- Pivot between a steel cover and its chassis; the cover swings 98° at each battery change.
- Datum: the outer face of the cover's knuckle, measured outward along the hinge axis.
- Knuckle: 1.2 mm thick, behind the datum, with a 3.1 mm hole. The pivot must stay fast in it.
- Chassis ear: from 0.7 to 2.2 mm, with a 4.9 mm hole; it must turn freely, powder coat included.
- The cover's side wall passes 7.3 mm from the axis, outside the ear.
- Worst load: 300 N across the axis, when someone leans on the open cover.
- 6,000 a year, fitted by hand.

The pivot must be tight in one sheet and loose in the other, so it is a shoulder rivet. C10C steel is soft enough to head and to upset; zinc protects it.

The shoulder is 4.5 mm in diameter and 2.7 mm long. It seats on the knuckle and ends 0.5 mm beyond the ear, so setting can't clamp the ear. The 4.9 mm hole leaves 0.4 mm of play.

The tail fills the 3.1 mm hole and is upset to 4.5 mm behind the knuckle. In shear it sees 300 / 7.5 ≈ 40 MPa. The ear's middle is 1.45 mm from the knuckle, which adds about 150 MPa of bending if the shoulder's seat gives no help.

The head is 7 mm across, so it covers the ear's hole, and its 3.5 mm radius passes under the cover's side wall.

CAD program (build123d, mm):

```python
"""Hinge rivet. The head bears at z = 0; the chassis ear turns on the shoulder.
The brief's datum, the knuckle's outer face, lies at z = -2.7; outward is +z."""

from build123d import *

DOWN = (Align.CENTER, Align.CENTER, Align.MAX)
CT = 1.2
SILL_X = 62.8
HALF = 65
HEAD_D, HEAD_H = 7, 2
SHOULDER_D, SHOULDER_L, TAIL_D, UPSET_D, UPSET_H = 4.5, HALF - SILL_X + 0.5, 3, 4.5, 1.2
TAIL_HOLE = 3.1
TAIL_L = (CT * TAIL_HOLE**2 + UPSET_H * UPSET_D**2) / TAIL_D**2
upset = True

with BuildPart() as rivet:
    with BuildSketch(Plane.XZ):
        with BuildLine():
            Polyline((0, HEAD_H), (0, 0), (HEAD_D / 2, 0), (HEAD_D / 2, HEAD_H / 4))
            TangentArc((0, HEAD_H), (HEAD_D / 2, HEAD_H / 4), tangent=(1, 0))
        make_face()
    revolve(axis=Axis.Z)
    Cylinder(SHOULDER_D / 2, SHOULDER_L, align=DOWN)
    if upset:
        Cylinder(TAIL_HOLE / 2, SHOULDER_L + CT, align=DOWN)
        with Locations((0, 0, -SHOULDER_L - CT)):
            Cylinder(UPSET_D / 2, UPSET_H, align=DOWN)
    else:
        Cylinder(TAIL_D / 2, SHOULDER_L + TAIL_L, align=DOWN)

result = rivet.part
```
